Two cables have to get from the robot's shoulder to its elbow axis without hanging loose. Design the rigid bridge that encloses them.

Heights are from the inner link's top, x from the shoulder axis toward the elbow at x = 100. The foot bolts to a 3 mm plate, flush with the link's top, with M3 screws from below at (−26, ±4), a 2.5 mm dowel at (−19.8, −5) and a 10 × 13 mm cable opening centred at x = −11. At the elbow, a bush with a 12.96 mm spigot, 3.3 mm long, seats against your underside at height 109.

The outer link swings ±145° below. Up to height 103, stay behind x = 28 and within 10 mm of the middle plane.

The cables are 3 and 2.4 mm thick, may bend no tighter than three diameters, and arrive with plugs up to 10.4 mm wide fitted. A rubber clamp, 12 mm across and 10 long, must grip them in an 11 mm gap on the rise. A hand may press on the tip with 20 N. We build 300 a year.

Plugs on the cables decide the construction: they would be hard to push blind round a closed bend, so I make a channel that is open at one side until its lid goes on. Milled from 6061-T6 plate lying flat, the outline, the channel and the lid's seat come in one set-up.

The body is 19 mm wide. The channel is cut 16.5 mm deep and leaves a 2.5 mm far wall. It narrows from 13 mm at the foot to 6 mm along the top, and passes the clamp's 11 mm on the way.

The outer wall is 8.5 mm thick, because the two M3 threads, 8 mm deep, and the lid's M2 threads lie in it. The inner wall needs only 4.5 mm, enough for the bush's 3.3 mm spigot in its 13 mm bore.

The inner edge rises at x = −4.5 and has swept forward only to about x = 23 at height 103, so the outer link passes. Bending is mild: the cable opening thins the inner wall to 1.5 mm at the foot, and there 20 N × 134 mm gives about 3 MPa.

The part in build123d (millimetres):

```python
"""Arch."""

import functools
import math
from build123d import *

LINK_1 = 100
PITCH = {2: 0.4, 2.5: 0.45, 3: 0.5, 4: 0.7, 5: 0.8, 12: 1}
BREAK = 0.3
SNUG = 0.02
REAM_STOCK = 0.2


def both_sides(*spots):
    return [(x, side * y) for x, y in spots for side in (1, -1)]


LINK_TOP = 112
ARCH_W, ARCH_BACK, ARCH_FRONT, ARCH_TOP, ARCH_LOW, ARCH_TIP, ARCH_KNEE = 19, -30.5, -4.5, 240, 221, 113.5, 124
ARCH_OUTER, ARCH_INNER, ARCH_NOSE_X, ARCH_NOSE_R, ARCH_EDGE = (170, 45), (185, 30), 78, 54, 2.5
LID_INSET, LID_T, LID_END, DUCT_INSETS, DUCT_FLOOR, DUCT_END, ROOT_T = 3, 2, 104, (8.5, 4.5), -7, 100.5, 3
ROOT_SCREWS, ROOT_DOWEL, ROOT_SLOT, ROOT_SLOT_X = both_sides((-26, 4)), (-19.8, -5), (10, 13), -11
BUSH_SPIGOT = 13
DOWN = (Align.CENTER, Align.CENTER, Align.MAX)


def level(z):
    return Plane.XY.offset(z)


def under(z, spots):
    """Places on a face that looks down."""
    return [Pos(x, y, z) * Rot(180, 0, 0) for x, y in spots]


def creases(part):
    """The edges at which two faces meet at an angle."""
    faces = {}
    for face in part.faces():
        for edge in face.edges():
            faces.setdefault(edge, []).append(face)
    return ShapeList(e for e, pair in faces.items() if len(pair) == 2 and pair[0].normal_at(e @ 0.5).get_angle(pair[1].normal_at(e @ 0.5)) > 8)


def bored(places, d, depth, lead_in=0):
    with Locations(*places):
        Cylinder(d / 2, depth, align=DOWN, mode=Mode.SUBTRACT)
        if lead_in:
            Cone(d / 2, d / 2 + lead_in, lead_in, align=DOWN, mode=Mode.SUBTRACT)


def tapped(places, m, depth, through=False):
    """A thread at its major diameter; a blind one is drilled three pitches further."""
    bored(places, m, depth)
    if not through:
        bored(places, m - PITCH[m], depth + 3 * PITCH[m])


def reamed(places, d, depth):
    """A hole for a dowel; its drill goes a little further. Here both come out in the duct, through its 3 mm floor."""
    bored(places, d, depth)
    bored(places, round(d - REAM_STOCK, 1), depth + 0.6)


def arch_lean(top, radii):
    """The angle at which an edge of the arch passes from its long sweep into its bend."""
    return math.degrees(math.asin((top - radii[1] - ARCH_KNEE) / (radii[0] - radii[1])))


def arch_edge(outer, inset, low=LINK_TOP):
    """The outer or the inner edge of the arch, moved by inset into the metal: a rise, a sweep and a bend."""
    back, top, radii, shift = (ARCH_BACK, ARCH_TOP, ARCH_OUTER, inset) if outer else (ARCH_FRONT, ARCH_LOW, ARCH_INNER, -inset)
    lean = arch_lean(top, radii)
    with BuildLine():
        rise = Line((back + shift, low), (back + shift, ARCH_KNEE))
        lead = JernArc(rise @ 1, rise % 1, radii[0] - shift, -lean)
        bend = JernArc(lead @ 1, lead % 1, radii[1] - shift, lean - 90)
    return [rise, lead, bend]


def arch_band(outer, inner, low, end, nose=True):
    """Side view of the arch, or of a band within it, from the height low to x = end."""
    back, front = arch_edge(True, outer, low), arch_edge(False, inner, low)
    with BuildSketch() as band:
        with BuildLine():
            add(back + front)
            last = Line(back[2] @ 1, (ARCH_NOSE_X if nose else end, ARCH_TOP - outer))
            if nose:
                last = JernArc(last @ 1, last % 1, ARCH_NOSE_R - outer, -math.degrees(math.asin((end - ARCH_NOSE_X) / (ARCH_NOSE_R - outer))))
            Polyline(last @ 1, (end, ARCH_LOW + inner), front[2] @ 1)
            Line(back[0] @ 0, front[0] @ 0)
        make_face()
    return band.sketch


def lid_outline(more=0):
    with BuildSketch() as outline:
        add(arch_band(LID_INSET - more, LID_INSET - more, LINK_TOP + 1.5 - more, LID_END + more))
        fillet(outline.vertices().group_by(Axis.Y)[0] + outline.vertices().group_by(Axis.X)[-1], 2 + more)
    return outline.sketch


LID_SCREWS = [tuple(edge @ t)[:2] for edge, t in zip(arch_edge(True, 6.2)[1:] * 2, (0.1, 0.3, 0.6, 1))] + [(ARCH_NOSE_X + 4, ARCH_TOP - 6.3)]


@functools.cache
def make_arch():
    """Lies on its side: x along the link, y up with the inner link's top at y = 112, the brief's y along -z, and the duct's open side toward -z."""
    side, lid = arch_band(0, 0, LINK_TOP, ARCH_TIP), level(-ARCH_W / 2) * lid_outline(0.15)
    duct = arch_band(*DUCT_INSETS, LINK_TOP + ROOT_T, DUCT_END, nose=False)
    root = lambda spots: [Pos(x, LINK_TOP, -y) * Rot(90, 0, 0) for x, y in spots]
    with BuildPart() as arch:
        extrude(side, amount=ARCH_W / 2, both=True)
        fillet(arch.edges().filter_by(Axis.Y).group_by(Axis.X)[-1], 7)
        fillet(creases(arch.part).filter_by(lambda e: e.center().Y > LINK_TOP + 1), ARCH_EDGE)
        extrude(lid, amount=LID_T, dir=(0, 0, 1), mode=Mode.SUBTRACT)
        with BuildSketch(level(-ARCH_W / 2)) as channel:
            add(duct)
            fillet(channel.vertices().group_by(Axis.Y)[0] + channel.vertices().group_by(Axis.X)[-1], 2.8)
        extrude(amount=ARCH_W / 2 - DUCT_FLOOR, dir=(0, 0, 1), mode=Mode.SUBTRACT)
        tapped(under(LID_T - ARCH_W / 2, LID_SCREWS), 2, 4.8)
        with BuildSketch(Plane.XZ.offset(-LINK_TOP)):
            with Locations((ROOT_SLOT_X, 0)):
                RectangleRounded(*ROOT_SLOT, 2)
        extrude(amount=-ROOT_T - 4, mode=Mode.SUBTRACT)
        tapped(root(ROOT_SCREWS), 3, 8)
        reamed(root([ROOT_DOWEL]), 2.5 - SNUG, 3.5)
        bored([Pos(LINK_1, ARCH_LOW, 0) * Rot(90, 0, 0)], BUSH_SPIGOT, 8.5, BREAK)
    return arch.part


result = make_arch()
```
